The lid closes a glass lifter's control box and is also its control panel, with an emergency stop (16 mm hole, 30 mm head), a key switch and a charging socket (16 mm holes), a battery meter (22 mm hole, 29 mm rim) and a vacuum switch (27 mm square cut-out, 33 mm rim). The box is 266 mm wide and 142 deep, with its outer top edge cut away at 45 degrees over 35 mm; its M4 nuts lie 122 mm either side of the middle, at 12 and 95 mm from the inner edge, and 45 mm either side on the outer wall, 47 mm below the top. With the glass upright and not turned, the lifter's mast, 60 mm wide, stands in front of the lid's middle. Two air cylinders, 94 mm wide, hang 95 mm either side of the middle, some 50 mm in front of the flat top, with their lower ends level with the box's outer wall. A 108 × 76 mm rating plate is glued on top, and 300 are made a year in a dusty hall.

The box's outline asks for three flat faces in a row, so the lid is one strip of 1.5 mm DC01 with two 45-degree bends. All the openings are cut by laser in the flat.

The sloping face is about 49 mm long, enough for the 33 mm rim of the vacuum switch with some 8 mm to each bend. An operator in front can read it without bending down while the glass lies flat. With the glass upright and not turned, the mast and the cylinders hide it from there, and it is read from the side.

The five devices stand in one row. The emergency stop is at the end of the row, 112 mm from the middle, with over 40 mm free toward the key switch, so a gloved hand strikes it alone. With the glass upright and not turned, its head ends only 15 mm inside the cylinder's outer side, where it is struck from the side. At 45 mm from the middle it would sit behind the mast and a cylinder, with its head 82 mm inside, and a hand couldn't get there quickly. The key switch has that place instead: it is awkward to reach there with the glass upright, but is never turned in a hurry.

The apron overlaps the outer wall by about 22 mm against dust, and two screws there stiffen that wall. Four more hold the flat top, which at 107 mm deep has room for the rating plate between them.

CAD program (CadQuery, mm):

```python
"""Control lid."""

import math
import cadquery as cq

SHEET, BEND_R, LID_GAP = 1.5, 1.5, 0.2
FOLD = SHEET + BEND_R
END_BOX_W = 266
CONTROL_D = 142
SLANT = 35
LID_SKIRT = 22
PANEL_HOLE = 16.2
M4_HOLE = 4.5
SKIRT_DROP, APRON_X = 12, 45  # the lid is also screwed to the box's outer wall, which it stiffens
PANEL = {"charger": -112, "vacuum switch": -70, "meter": -15, "main switch": 45, "stop": 112}  # along the slanted panel; the stop is at its end, to be struck from beside the cylinder
SWITCH_CUT, METER_HOLE = 27, 22.3


def bends(corners):
    """Selects the edges across the sheet at two corners of its profile."""
    first, second = [cq.selectors.NearestToPointSelector((0, y, z)) for y, z in corners]
    return first + second


def lid_screws(depth):
    return [(x * (END_BOX_W / 2 - 11), y) for x in (-1, 1) for y in (12, depth - SLANT - 12)]


def apron_screws(slant):
    return [(x, -slant - SKIRT_DROP) for x in (-APRON_X, APRON_X)]


PANEL_HOLES = [(x, METER_HOLE if name == "meter" else PANEL_HOLE) for name, x in PANEL.items() if name != "vacuum switch"]


def panel(depth, x=0):
    """A workplane on a lid's slanted panel; the lid's underside is z = 0."""
    rise = SHEET * math.sin(math.radians(45))
    return cq.Workplane(cq.Plane((x, depth - SLANT / 2 + rise, rise - SLANT / 2), (1, 0, 0), (0, 1, 1)))


def slanted_lid(depth):
    mitre = SHEET * math.tan(math.radians(22.5))
    apron = depth + LID_GAP
    inner = [(depth - SLANT, 0), (apron, -SLANT - LID_GAP)]
    outer = [(apron + SHEET, mitre - SLANT - LID_GAP), (depth - SLANT + mitre, SHEET)]
    bottom = -SLANT - LID_SKIRT
    lid = (
        cq.Workplane("YZ")
        .polyline([(0, 0), *inner, (apron, bottom), (apron + SHEET, bottom), *outer, (0, SHEET)])
        .close()
        .extrude(END_BOX_W / 2, both=True)
        .edges(bends(inner))
        .fillet(BEND_R)
        .edges(bends(outer))
        .fillet(FOLD)
    )
    screw_holes = cq.Workplane("XY").pushPoints(lid_screws(depth)).circle(M4_HOLE / 2).extrude(SHEET)
    apron_holes = (
        cq.Workplane("XZ", origin=(0, depth, 0))
        .pushPoints(apron_screws(SLANT))
        .circle(M4_HOLE / 2)
        .extrude(-FOLD)
    )
    return lid.cut(screw_holes).cut(apron_holes)


lid = slanted_lid(CONTROL_D)
for x, d in PANEL_HOLES:
    lid = lid.cut(panel(CONTROL_D, x).circle(d / 2).extrude(1.5 * SHEET, both=True))
lid = lid.cut(panel(CONTROL_D, PANEL["vacuum switch"]).box(SWITCH_CUT, SWITCH_CUT, 3 * SHEET))

result = lid
```
